We need the part that keeps 16 tapered rollers 22.5° apart in a greased wheel bearing, at up to 700 rpm and 120 °C. Heights are from the outer ring's back face.

Roller axes lean 10.95° and meet on the bearing axis at -272.3 mm. Each roller is 25 mm long with 4° included taper, 21.5 mm at its upper, large end, which lies 307.8 mm from that meeting point.

The part rides on the rollers and stays 1 mm clear of both rings. The outer raceway is 125.24 mm across at zero, opening at 12.95° a side. The inner ring has a 92 mm rib from 3 to 6.6 mm and a 105.4 mm rib above 31.4 mm.

Without the outer ring, no roller may lift more than 1 mm. Yet at assembly rollers enter from inside, and the lower rib then pushes their small ends 1.8 mm outward. It carries only the rollers' push. Make it cheap: 100,000 a year.

Two demands conflict: rollers held within 1 mm, but free to move 1.8 mm at assembly. A soft metal part that closes afterwards answers both, so I press it from 2.66 mm DC01 strip, draw it with the small end spread, and close it over the rollers. Presswork also suits the cost and volume.

Closed, it is a cone at 11°, 129.5 mm inside at the rim, with an inward flange around a 96 mm hole. It clears the inner ring by 2.1 mm and the outer by about 2.2 mm.

The bars lie outside the roller centres and are at least 4.2 mm wide. Pockets taper from 20.65 to 18.5 mm, pierced after drawing so that they keep their shape. Between 7.5 and 20 mm height, wings stand 1 mm into each side. Their faces are coined to 28°, near the roller's tangent, with 0.15 mm of play. A roller can lift about 0.3 mm in its pocket.

The part in CadQuery (millimetres):

```python
"""Cage."""

from math import cos, radians, sin
import cadquery as cq

OUTSIDE = 150  # of the bearing's outer ring; half of it takes the pocket cuts right through the cage's wall
ROLLERS = 16
SHEET = 2.66
CAGE_RIM_D = 129.5  # inside
CAGE_RIM_Z = 35.5
CAGE_ANGLE = 11  # wall to the axis
CAGE_FLANGE_Z = 0.5  # underside
CAGE_BEND_R = 2.7  # inside
CAGE_HOLE_D = 96
POCKET_ENDS = (3.7, 29.35)  # heights, 0.25 clear of the roller's ends
POCKET_WIDTHS = (18.5, 20.65)  # at those ends, where the cut edges stand clear of the roller
POCKET_R = 0.8
WING_ENDS = (7.5, 20)  # between these heights the bars carry wings, on which the rollers bear
WING_STEP = 1  # a wing stands so far into the pocket, 0.15 clear of the roller
WING_RAMP = 1.5
WING_ANGLE = 28  # its face is coined to the roller's tangent
WING_DEPTH = 1.3  # of that face, from the wall's inside
PITCH = 360 / ROLLERS


def heading(angle):
    """Unit step in the half section (radius, height), leaning outward from the axis."""
    return cq.Vector(sin(radians(angle)), cos(radians(angle)))


def at_height(point, angle, height):
    return point + heading(angle) * ((height - point.y) / heading(angle).y)


def corner(sketch, point):
    return sketch.reset().vertices(cq.selectors.NearestToPointSelector(point.toTuple()))


def pocket_edge(z, step=0):
    """A point (half width, height) of a pocket's side."""
    (small, large), (low, high) = POCKET_WIDTHS, POCKET_ENDS
    return (small + (large - small) * (z - low) / (high - low)) / 2 - step, z


POCKET_SIDE = [pocket_edge(POCKET_ENDS[0]), pocket_edge(WING_ENDS[0] - WING_RAMP), *[pocket_edge(z, WING_STEP) for z in WING_ENDS],
               pocket_edge(WING_ENDS[1] + WING_RAMP), pocket_edge(POCKET_ENDS[1])]
CAGE_RIM = cq.Vector(CAGE_RIM_D / 2, CAGE_RIM_Z)


def wing_lip(angle, y, z):
    """Where a wing's coined face ends, in plan, at a point of the pocket's side."""
    inside = (at_height(CAGE_RIM, angle, z).x ** 2 - (y - WING_STEP) ** 2) ** 0.5
    return cq.Vector(inside + WING_DEPTH, y - WING_STEP)


def wing_vees(angle, ends):
    """The two vees that bevel a pocket's wings, between two points of its side."""
    wires = []
    for y, z in ends:
        crest = wing_lip(angle, y, z) + heading(90 + WING_ANGLE) * 0.2  # just inside the pocket
        points = [crest, *[crest - heading(90 + way * WING_ANGLE) * SHEET for way in (1, -1)]]
        wires.append(cq.Wire.makePolygon([cq.Vector(p.x, p.y, z) for p in points], close=True))
    return cq.Workplane(obj=cq.Solid.makeLoft(wires)).mirror("XZ", union=True)


angle = CAGE_ANGLE
hole = CAGE_HOLE_D
flange = CAGE_FLANGE_Z
side = POCKET_SIDE

vees = wing_vees(angle, (side[1], side[-2]))
rim_out = CAGE_RIM + cq.Vector(SHEET / cos(radians(angle)), 0)
bend_in = at_height(CAGE_RIM, angle, flange + SHEET)
bend_out = at_height(rim_out, angle, flange)

start = cq.Vector(hole / 2, bend_out.y)
section = cq.Sketch().polygon([start, bend_out, rim_out, CAGE_RIM, bend_in, cq.Vector(hole / 2, bend_in.y), start])
section = corner(section, bend_in).fillet(CAGE_BEND_R)
section = corner(section, bend_out).fillet(CAGE_BEND_R + SHEET).reset()
cage = cq.Workplane("XZ").placeSketch(section).revolve(360, (0, 0, 0), (0, 1, 0))

outline = cq.Sketch().polygon([*side, *[(-y, z) for y, z in reversed(side)], side[0]]).vertices().fillet(POCKET_R).reset()
pocket = cq.Workplane("YZ").placeSketch(outline).extrude(OUTSIDE / 2)
for k in range(ROLLERS):
    for tool in (pocket, vees):
        cage = cage.cut(tool.rotate((0, 0, 0), (0, 0, 1), PITCH * k))

result = cage
```
